- Holds two cameras and a laser rangefinder on a robot's forearm, all looking along it.
- Datum: x along the forearm from the elbow, y up from the tube's axis, z sideways.
- Tube: 40 mm outside, 1.5 mm wall, with a 6.5 mm hole on top at x = 173.
- Cameras: 56 × 50 × 50 mm, 0.29 kg each with lens. Centres at x = 173, z = ±47, undersides at y = 88; two M3 threads below, 15 mm either side of centre.
- Rangefinder between them: x = 152 to 214, y = 46 to 133, z = ±21.5, 0.27 kg. One M3 thread in each side at x = 170, y = 57.
- Jolts of 10 g; the view must not turn on the tube.
- It can be taken off without dismantling the arm.
- One a year.

A saddle, two cheeks and two shelves would be five machined pieces. Sintered in PA12 they are one, without tooling or supports.

The saddle lies on the tube for 90 mm and is held by two cable ties, threaded through closed channels in it, so it lifts off at any time. Ties alone could let it creep round, so a steel pin underneath drops into the tube's hole. At 10 g sideways the cameras and the rangefinder twist the saddle with 8.8 Nm, or 440 N at the pin. A 6 mm peg sintered in one with the saddle would take 49 MPa from the tube's 1.5 mm wall, about all that PA12 bears, and its play of 0.25 mm a side would let the view turn by 0.7° each way. The pin, 6.4 mm thick and 14 mm long, is glued into a bore through the saddle's 10 mm floor. It presses the bore's mouth with 31 MPa, two thirds of what PA12 bears, and should the ties slip, its play of 0.05 mm a side lets the view turn by 0.14° each way.

The cheeks are 5.5 mm thick and stand against the rangefinder's sides, which are screwed through them. They stand 43.4 mm apart: sintering can stray by 0.3 mm, and at 43 mm, just its width, the rangefinder might not go in. The screws, 18 mm in front of the back wall, then draw the cheeks in by 0.2 mm each. Their tops turn outward into shelves 6 mm thick, with a 20 mm radius beneath. At 10 g a camera pulls with 28 N, about 20 mm outside the cheek. Across the 62 mm shelf, less its screw holes, that is under 2 MPa. A sideways jolt is harder on the cheeks: at the saddle's top, 75 mm below the camera's centre, the same 28 N and half of the rangefinder's 26 N bend each with about 9 MPa, a fifth of what PA12 bears.

The camera screws go in from below through counterbores. The saddle is hollowed under the rangefinder to save weight.

The back wall joins the cheeks, 2 mm deep in each, and keeps the rangefinder from nodding: its two screws lie on one line, and at 10 g it turns about them with 0.9 Nm, more than their friction on plastic surely holds. The wall stands at x = 146.6 to 151.6, close behind the rangefinder, and ends at y = 87 to clear the cameras. The 0.4 mm between wall and rangefinder is for the spread of sintering, as the screws have only 0.2 mm of play each way in their holes. Before they are tightened, the rangefinder is drawn forward by that play, and a shim 40 mm square, glued to the wall, fills the gap behind it. In a jolt it leans on the shim 8 mm below the screws or 29 mm above them, with 110 N at most.

CAD program (build123d, mm):

```python
"""Camera bracket."""

from build123d import *

FORE_D = 40
SADDLE_X, CHEEK_X, SHELF_Y, CHEEK_Z, TIE_X = (128, 218), (138, 200), 88, (21.7, 27.2), (156, 204)  # the cheeks' gap is 0.4 wider than the rangefinder
CAMERA = (56, 50, 50)
CAMERA_X = 173
CAMERA_Z = 47
PIN_BORE = 6.5  # drilled to size; a steel pin of 6.4 x 14 is glued in, flush with the hollow's floor
RANGER_SCREW = (170, 57)
WALL_X = (146.6, 151.6)  # 0.4 behind the rangefinder, filled by a shim
CLEAR = {2: 2.4, 3: 3.4, 4: 4.5, 5: 5.5, 6: 6.6, 8: 9}
HIGH = (Align.CENTER, Align.CENTER, Align.MAX)
SIDES = (-1, 1)


def facing(at, way):
    """The place of a hole's mouth, or of a screw's head: z points out of the work."""
    return Plane(at, z_dir=way).location


def drill(places, d, deep):
    with Locations(*places):
        Cylinder(d / 2, deep, align=HIGH, mode=Mode.SUBTRACT)


def block(x0, x1, y0, y1, z0, z1, edge=0, mode=Mode.ADD):
    with BuildPart(mode=Mode.PRIVATE) as piece:
        with Locations(((x0 + x1) / 2, (y0 + y1) / 2, (z0 + z1) / 2)):
            Box(abs(x1 - x0), abs(y1 - y0), abs(z1 - z0))
        if edge:
            fillet(piece.edges(), edge)
    add(piece.part, mode=mode)


PIN = facing((CAMERA_X, FORE_D / 2, 0), (0, 1, 0))
CAMERA_HOLES = [facing((s * 15, -CAMERA[1] / 2, 0), (0, -1, 0)) for s in SIDES]
CAMERAS = [Pos(CAMERA_X, SHELF_Y + CAMERA[1] / 2, s * CAMERA_Z) for s in SIDES]
CAMERA_SCREWS = [c * p * Pos(0, 0, 6) for c in CAMERAS for p in CAMERA_HOLES]
RANGER_HOLES = [facing((*RANGER_SCREW, s * CHEEK_Z[0]), (0, 0, s)) for s in SIDES]


def tie_loop(grow, x, wide):
    """The room inside a cable tie, round the tube and over the saddle's bridge."""
    r = FORE_D / 2 + grow
    with BuildSketch(Plane.YZ.offset(x - wide / 2), mode=Mode.PRIVATE) as loop:
        with Locations((3, 0)):
            SlotCenterToCenter(6, 2 * r)
    return Solid.extrude(loop.sketch.face(), (wide, 0, 0))


inner, outer = CHEEK_Z
with BuildPart() as piece:
    block(*SADDLE_X, 10, 38, -outer + 2, outer - 2, 2)
    with BuildSketch(Plane.YZ.offset(CHEEK_X[0])):
        with BuildLine():
            Polyline((SHELF_Y - 6, outer + 20), (SHELF_Y - 6, CAMERA_Z + 25), (SHELF_Y, CAMERA_Z + 25), (SHELF_Y, inner), (12, inner), (12, outer), (SHELF_Y - 26, outer))
            RadiusArc((SHELF_Y - 26, outer), (SHELF_Y - 6, outer + 20), -20)
        make_face()
        mirror(about=Plane.XZ)
    extrude(amount=CHEEK_X[1] - CHEEK_X[0])
    block(*WALL_X, 30, SHELF_Y - 1, -inner - 2, inner + 2, 1)  # back wall, let into the cheeks
    drill([facing((SADDLE_X[1], 0, 0), (1, 0, 0))], FORE_D, SADDLE_X[1] - SADDLE_X[0])
    block(WALL_X[1] + 1, SADDLE_X[1] - 3, FORE_D / 2 + 10, 39, 4 - inner, inner - 4, mode=Mode.SUBTRACT)  # hollow under the rangefinder
    drill([PIN * Pos(0, 0, 10)], PIN_BORE, 12)  # through the floor, into the tube's room
    for x in TIE_X:
        add(tie_loop(1.8, x, 6) - tie_loop(0, x, 8), mode=Mode.SUBTRACT)
    drill(CAMERA_SCREWS, CLEAR[3], 6)
    drill([p * Pos(0, 0, 20) for p in CAMERA_SCREWS], 7, 20)
    drill([p * Pos(0, 0, outer - inner + 1) for p in RANGER_HOLES], CLEAR[3], outer - inner + 1)

result = piece.part
```
